This is the driven hub at a robot arm's wrist: a toothed belt turns it, and it carries the hand's post. Heights are from the flange of the fixed shaft inside.

Two angular contact bearings, 30 × 42 × 7, matched back to back, lie at 4 to 11 and 37 to 44, with a ground spacer between their inner rings. The belt is HTD 5M, 18 wide, centred at 9.75, and needs 46 teeth. Its other pulley has a flange under the belt, with its face at 0.5. The belt is endless and has to be slipped down past the hub inside the link, whose wall is 40.5 from the axis.

The post seats at 33.5 with a 48 mm bore and four M5 screws on a 58 circle. A fixed seal ring of 68.8 bore surrounds the hub from 27.5 to 33. Keep 1 mm off the flange.

The belt pulls 1,800 N at peak. We make 300 arms a year, each with one hub.

Belt teeth, bearing seats and post spigot must all run true to each other, so one turned piece of 6061-T6 carries them. Grooves and threads follow on the mill.

With 46 teeth the tips stand at 36 mm radius, 4.5 mm from the link's wall. The belt with its teeth is nearly 4 mm thick and just passes. A normal flange would leave only about 2 mm, so there is none. The grooves end blind after 18 mm, and that shoulder guides the belt's upper edge.

Above it a 68 mm neck runs in the seal ring with a 0.4 mm gap. The 47.97 mm spigot centres the post and leaves a 3 mm wall round the upper bearing.

The bearing seats are 0.02 mm under size, since the outer rings turn under the belt's pull. Their shoulders are 26 mm apart, and the spacer is ground to match. The M5 threads are 14 mm deep.

CAD program (CadQuery, mm):

```python
"""Wrist hub. It has no flange, so that the belt passes between it and the link's wall; the grooves' blind ends guide the belt.
z = 0 is the hub's underside, 1 above the fixed shaft's flange."""

import math
import cadquery as cq

PITCH = {2: 0.4, 3: 0.5, 4: 0.7, 5: 0.8, 6: 1, 10: 1}  # of threads by size, M10 fine; the hub uses M5 only
FIT = 0.03
REAM = 0.02
EDGE = 0.5
BELT_PITCH = 5
BELT_LAND = 0.57
GROOVE_R, GROOVE_DEEP, GROOVE_FLANK, GROOVE_TIP = 1.53, 2.15, 6, 0.45  # its zero-backlash groove: root radius, depth, flank angle and tip radius


def polar(r, angle, centre=(0, 0)):
    return centre[0] + r * math.cos(math.radians(angle)), centre[1] + r * math.sin(math.radians(angle))


def ring(pcd, count, start=0):
    return [polar(pcd / 2, start + 360 * k / count) for k in range(count)]


def pitch_r(teeth):
    return teeth * BELT_PITCH / (2 * math.pi)


def tip_d(teeth):
    return round(2 * (pitch_r(teeth) - BELT_LAND), 2)


UPPER_Z = 803
WRIST_TEETH = 46
PIVOT_BEARING_D = 42
PIVOT_BEARING_W = 7
HUB_Z = 9
BEARING_LOW = 12
BEARING_HIGH = 45
TEETH_H = 18
PIVOT_TOP = BEARING_HIGH + PIVOT_BEARING_W
HUB_H = PIVOT_TOP + 1 - HUB_Z
NECK_D = 68
SEAL_RECESS = 2.5
POST_Z = 842
WRIST_SPIGOT = 48
POST_BOLTS = ring(58, 4, 45)


def tap(body, points, z, m, depth):
    """Blind threads, with the tap drill two pitches deeper."""
    return (
        body.copyWorkplane(cq.Workplane("XY", origin=(0, 0, z)))
        .pushPoints(points)
        .hole(m, depth)
        .pushPoints(points)
        .hole(m - PITCH[m], depth + 2 * PITCH[m])
    )


def contour(steps):
    """Outer and inner (radius, z) lines of a turned piece, whose steps are (diameter, up to z). Every outside corner has a lead-in."""
    lines = []
    for side, rows in zip((1, -1), steps):
        line, z0 = [], 0
        for k, (d, z1) in enumerate(rows):
            for z, other, way in ((z0, k - 1, 1), (z1, k + 1, -1)):
                rise = side * (d - rows[other][0]) / 2 if 0 <= other < len(rows) else 9
                edge = min(EDGE, rise / 2, (z1 - z0) / 2) if rise > 0 else 0
                line += [(d / 2 - side * edge, z), (d / 2, z + way * edge)][::way] if edge else [(d / 2, z)]
            z0 = z1
        lines.append(line)
    return lines


def turned(steps):
    outer, inner = contour(steps)
    return cq.Workplane("XZ").polyline(outer + inner[::-1]).close().revolve(360, (0, 0), (0, 1))


def groove_centres(teeth):
    """Of a groove along +x: the centre of its root radius, that of its tip radius at +y, and the angle at which this lies."""
    root, tip = tip_d(teeth) / 2 - GROOVE_DEEP + GROOVE_R, tip_d(teeth) / 2 - GROOVE_TIP + 0.02
    angle = GROOVE_FLANK + math.degrees(math.asin((GROOVE_R + GROOVE_TIP - root * math.sin(math.radians(GROOVE_FLANK))) / tip))
    return (root, 0), polar(tip, angle), angle


def grooves(teeth, height):
    root, tip, angle = groove_centres(teeth)
    side = [polar(GROOVE_R, 90 + GROOVE_FLANK, root), *[polar(GROOVE_TIP, a, tip) for a in (GROOVE_FLANK - 90, -40, angle)], polar(2 * GROOVE_TIP, angle, tip)]
    other = [(x, -y) for x, y in side]
    groove = (
        cq.Workplane("XY")
        .moveTo(*other[0])
        .threePointArc(polar(GROOVE_R, 180, root), side[0])
        .lineTo(*side[1])
        .threePointArc(side[2], side[3])
        .lineTo(*side[4])
        .lineTo(*other[4])
        .lineTo(*other[3])
        .threePointArc(other[2], other[1])
        .close()
        .extrude(height)
        .val()
    )
    return cq.Workplane("XY").polarArray(0, 0, 360, teeth).eachpoint(lambda place: groove.moved(place))


HUB_SEAT = PIVOT_BEARING_D - REAM  # N7: the outer rings turn
HUB_BORE = [(HUB_SEAT, BEARING_LOW + PIVOT_BEARING_W - HUB_Z), (39, BEARING_HIGH - HUB_Z), (HUB_SEAT, HUB_H)]
WRIST_HUB_FACE = POST_Z + SEAL_RECESS - UPPER_Z - HUB_Z
WRIST_HUB_STEPS = [(tip_d(WRIST_TEETH), TEETH_H + 2.5), (NECK_D, WRIST_HUB_FACE), (WRIST_SPIGOT - FIT, HUB_H)], HUB_BORE

hub = turned(WRIST_HUB_STEPS).cut(grooves(WRIST_TEETH, TEETH_H))
hub = tap(hub, POST_BOLTS, WRIST_HUB_FACE, 5, 14)

result = hub
```
